One part carries the whole mechanism of our strip processor and closes the chassis below. Weight matters: 25 kg for the machine. 500 a year.

Positions: mm right of centre, mm behind the front.
- Chassis nuts, M4: (±284, 70/240/410), (±262, 40/95).
- Pump wall flange, 5 mm holes: (±200, 163).
- Hood, inside 592 x 438: M4 inserts (±200, 15/431).
- Drip pan, covering -240 to 274 and 133 to 289: M3 studs (±200, 190), (200, 279).
- Rocker bracket below, sharing pan studs: (-228, 243/279). Its 5 x 12 link rises at (-244, 261), swaying 3 each way.
- Head rail: M3 every 75 from -239 to 211, at 331. Its carriage, 34.7 long and 27 wide, runs with its middle from -229 to 250, where bumpers stop it.
- Belt: NEMA 17 motor below at (-245, 383.75), M4 idler stud at (281, 383.75). It needs tensioning; pull 41 N.
- Drag chain, M3: (-25, 403/416).
- Hose grommets, 20 mm: (-65/-95, 409.5), (-262, 200).

Add bumpers, home sensor, clips and earth.

Rail, belt and rocker must keep their places to each other, so they all sit on one flat plate. It is 3 mm aluminium 5052, laser-cut. At 589 x 435 mm it weighs about 2.0 kg; the same plate in steel would be 6 kg, a quarter of the machine's limit. It fits inside the hood with 1.5 mm to spare all round.

Rail, chain, bumpers and sensor are screwed down from above into M3 clinch nuts, so nobody has to hold a nut underneath.

The two fixings to the pump wall lie under the drip pan, where no screwdriver reaches. They get 4 mm holes for pressed-in studs, with the nuts below.

The belt motor's pilot hole and four screw holes are slots with 8 mm of travel. Sliding the motor tensions the belt, so the idler can stand on a fixed stud.

The link passes through an 11 x 26 mm opening, with 7 mm on each side for its 3 mm sway.

The part in CadQuery (millimetres):

```python
"""Deck."""

import cadquery as cq

WIDTH = 600
DEPTH = 446
FOOT_H = 15
WALL_H = 270
THICK = 1.5
DECK_T = 3
SIDE = WIDTH / 2
BASE_TOP = FOOT_H + THICK
SEAM = BASE_TOP + WALL_H
DECK_TOP = SEAM + DECK_T
POST_W = 26
BAY, BAY_D = SIDE - POST_W, 150
BOLT_X = SIDE - 16
M3_CLEAR, M4_CLEAR = 3.4, 5
CLINCH = {3: (4.2, 6.3, 1.5), 4: (5.4, 7.9, 2)}  # shank, body, height
SIDE_TOP_Y = (70, 240, 410)
POST_X, POST_Y = BAY - 12, (40, 95)
WALL_Y, WALL_LOW_X = BAY_D + 13, (-200, 0, 200)
WALL_STUDS = [(x, WALL_Y) for x in WALL_LOW_X[::2]]
HOOD_WALL = 4
HOOD_BOLTS = [(x, y) for x in (-200, 200) for y in (15, DEPTH - 15)]
NEMA_PITCH = 31
NEMA_PILOT = 22
SHAFT_L = 24
NEMA_HOLES = [(x * NEMA_PITCH / 2, y * NEMA_PITCH / 2) for x, y in ((-1, -1), (1, 1), (-1, 1), (1, -1))]
TRAY_X = -6
PIVOT_Y = 211
TABLE_X = 230
WASHER_T = 0.8  # a steel washer seats each shoulder screw on aluminium
LEVER = 50
LINK_W = 12
LINK_T = 5
ROCK_Y = PIVOT_Y + LEVER
ROCK_X, LINK_X = TRAY_X - TABLE_X - 4 + SHAFT_L, TRAY_X - TABLE_X - WASHER_T - 4.7
BRACKET_STUDS = [(ROCK_X - 12, ROCK_Y + dy) for dy in (-18, 18)]
PAN_STUDS = [(-200, 190), (200, 190), (200, ROCK_Y + 18)]
RAIL_X = 11
RAIL_Y = 331
RAIL_PITCH = 25
CARRIAGE_X = -21
CARRIAGE_L = 34.7
CARRIAGE_H = 13
RAIL_BOLTS = [(RAIL_X + k * RAIL_PITCH, RAIL_Y) for k in range(-10, 9, 3)]
PARK, TRAVEL = 254, (-477, 2)
NEEDLE_X = -15
HEAD_AT = cq.Vector(PARK - NEEDLE_X, RAIL_Y, DECK_TOP + CARRIAGE_H)
PULLEY_R = 6.1
BELT_T = 0.65
BELT_FACE = 46
DRIVE_X = -245
IDLER_X = 281
BELT_Y = RAIL_Y + BELT_FACE + BELT_T + PULLEY_R
BUMPER_D = 8
BUMPERS = [(HEAD_AT.x + CARRIAGE_X + end + s * (CARRIAGE_L + BUMPER_D) / 2, RAIL_Y - 10.5) for s, end in zip((-1, 1), TRAVEL)]
HOME_AT = (-245, RAIL_Y + 22)
CHAIN_Y = 409.5
CHAIN_FIXED = -25
CHAIN_HOLES = [(0, -6.5), (0, 6.5)]
CHAIN_BOLTS = [(CHAIN_FIXED, CHAIN_Y + y) for x, y in CHAIN_HOLES]
DECK_PORTS = [(-65, CHAIN_Y), (-95, CHAIN_Y), (-262, 200)]
LEAD_CLIP = (-246, 122)
HOSE_CLIP = (-224, 198)
BASE_EARTH = (255, 300)


def both_sides(x, ys):
    return [(s * x, y) for s in (-1, 1) for y in ys]


DECK_BOLTS = both_sides(BOLT_X, SIDE_TOP_Y) + both_sides(POST_X, POST_Y)

edge = HOOD_WALL + 1.5
link_window = (
    cq.Workplane("XY", origin=(LINK_X - LINK_T / 2, ROCK_Y, SEAM))
    .rect(LINK_T + 6, LINK_W + 14)
    .extrude(DECK_T)
    .edges("|Z")
    .fillet(2)
)
deck = (
    cq.Workplane("XY", origin=(0, DEPTH / 2, SEAM))
    .rect(WIDTH - 2 * edge, DEPTH - 2 * edge)
    .extrude(DECK_T)
    .edges("|Z")
    .fillet(8)
    .cut(link_window)
)

result = (
    deck.faces(">Z")
    .workplane(origin=(0, 0, DECK_TOP))
    # slots tension the belt
    .pushPoints([(DRIVE_X, BELT_Y)])
    .slot2D(8 + NEMA_PILOT + 0.4, NEMA_PILOT + 0.4)
    .cutThruAll()
    .pushPoints([(DRIVE_X + x, BELT_Y + y) for x, y in NEMA_HOLES])
    .slot2D(8 + M3_CLEAR, M3_CLEAR)
    .cutThruAll()
    .pushPoints(DECK_BOLTS)
    .hole(M4_CLEAR)
    .pushPoints(HOOD_BOLTS)
    .hole(M4_CLEAR + 0.4)
    .pushPoints(PAN_STUDS + BRACKET_STUDS)
    .hole(M3_CLEAR + 0.2)
    .pushPoints(RAIL_BOLTS + BUMPERS + CHAIN_BOLTS + [HOME_AT])
    .hole(CLINCH[3][0])
    .pushPoints([(IDLER_X, BELT_Y), BASE_EARTH, LEAD_CLIP, HOSE_CLIP, *WALL_STUDS])
    .hole(4)
    .pushPoints(DECK_PORTS)
    .hole(20)
)
```
